Design the fork of the single trailing wheel under a robotic mower's tail. Datum: on the lawn, on the vertical swivel axis.

A steel stem turns in bearings above. Its knurled lower end, 8 mm thick, reaches from z = 72 to 81, where a collar begins. The fork must hold it firmly. The bearing holder's underside is at z = 85, and its two screw heads, 29 mm from the axis, hang down to z = 81. Ahead of the axis the chassis floor slopes down, from z = 88 at 28 mm to z = 72 at 44 mm, and a blade guard stands at 64 mm. The fork must swing clear of them all.

The wheel is 64 mm across, with a tread 24 mm wide and a hub 35.2 mm long. It runs on a 6 mm axle at z = 32, 20 mm behind the swivel axis. The axle measures 42.4 mm between its head and its clip.

The castor normally carries about 15 N, but all 60 N when the mower is set down tail first. Wet clippings gather here and must not jam the wheel. We build 50,000 a year.

With 60 N on the wheel, 20 mm behind the stem, the fork must pass 1.2 N m into the steel. Over the stem's 9 mm in the fork that gives about 1,200 / (8 × 9² / 6) = 11 MPa in the hole. Glass-filled nylon takes this, so the stem can simply be pressed in. A boss 14.4 mm across surrounds it, above and below the crown.

The cheeks are about 36 mm apart at the axle. That clears the wheel's hub closely but leaves 6 mm beside the tread for clippings. Boss and crown stay 9 mm off the tread for the same reason.

The crown is 3 mm thick. The cheeks taper from 3.9 mm at the crown to 2.9 mm at the axle, so the fork leaves a mould that parts at the crown. Two side pins form the 6.1 mm axle holes.

The crown's top is at z = 76 and the boss meets the stem's collar at z = 81, which keeps the fork 4 mm under the bearing holder. The crown's rear corners swing round 36 mm from the axis, 5 mm under the screw heads and 2.7 mm from the sloping floor.

CAD program (build123d, mm):

```python
"""Castor fork."""

import math
from build123d import *

TRAIL = 20
REAR_WHEEL_R = 32
WALL = 3
STEM_D = 8
STEM_FOOT_Z = 72
COLLAR_Z = 81
CROWN_Z = 76
CHEEK_X = 18
AXLE_D = 6
UP = (Align.CENTER, Align.CENTER, Align.MIN)


def slope(degrees):
    return math.tan(math.radians(degrees))


def post(d, z0, z1, draft=0.75, mode=Mode.ADD):
    """A round boss or hole, d across at z0 and narrowing by its draft toward z1."""
    far = d - 2 * abs(z1 - z0) * slope(draft)
    low, high = (d, far) if z1 > z0 else (far, d)
    with Locations((0, 0, min(z0, z1))):
        if draft:
            Cone(low / 2, high / 2, abs(z1 - z0), align=UP, mode=mode)
        else:
            Cylinder(d / 2, abs(z1 - z0), align=UP, mode=mode)


def hole(d, z0, z1, draft=0.0):
    post(d, z0, z1, draft, Mode.SUBTRACT)


def lead_in(d, z, way, size=0.5):
    """The chamfer at the mouth of a bore that runs from z in the direction way."""
    hole(d + 2 * size, z, z + way * size, 45)


def prism(sketch, z0, z1, draft=1.0):
    """The sketch at z0, narrowing by its draft toward z1."""
    solid = extrude(sketch, amount=abs(z1 - z0), dir=(0, 0, 1), taper=draft, mode=Mode.PRIVATE)
    return Pos(0, 0, z0) * (solid if z1 > z0 else solid.mirror(Plane.XY))


def oblong(w, h, r=0.0, at=(0, 0), turn=0.0):
    with BuildSketch() as shape:
        with Locations(at):
            RectangleRounded(w, h, r, rotation=turn) if r else Rectangle(w, h, rotation=turn)
    return shape.sketch


AXLE_L = 2 * (CHEEK_X + WALL)

with BuildPart() as fork:
    with BuildSketch(Plane.YZ):
        with BuildLine():
            front, back = (TRAIL - 7, REAR_WHEEL_R - 3), (TRAIL + 8, REAR_WHEEL_R)
            Polyline(front, (-11, CROWN_Z - 12), (-11.3, CROWN_Z), (TRAIL + 9, CROWN_Z), back)
            ThreePointArc(back, (TRAIL + 1, REAR_WHEEL_R - 8), front)
        make_face()
    extrude(amount=CHEEK_X + 6, both=True)
    add(prism(oblong(AXLE_L + 1.1, 100), CROWN_Z, 20, 0.75), mode=Mode.INTERSECT)
    add(prism(oblong(2 * CHEEK_X + 0.4, 100), 20, CROWN_Z - WALL, 0.6), mode=Mode.SUBTRACT)
    post(STEM_D + 6.4, CROWN_Z, COLLAR_Z)
    post(STEM_D + 6.4, CROWN_Z, STEM_FOOT_Z - 1)
    hole(STEM_D - 0.06, STEM_FOOT_Z - 1, COLLAR_Z)
    lead_in(STEM_D - 0.06, COLLAR_Z, -1)
    with Locations((0, TRAIL, REAR_WHEEL_R)):
        Cylinder(AXLE_D / 2 + 0.05, 2 * AXLE_L, rotation=(0, 90, 0), mode=Mode.SUBTRACT)

result = fork.part
```
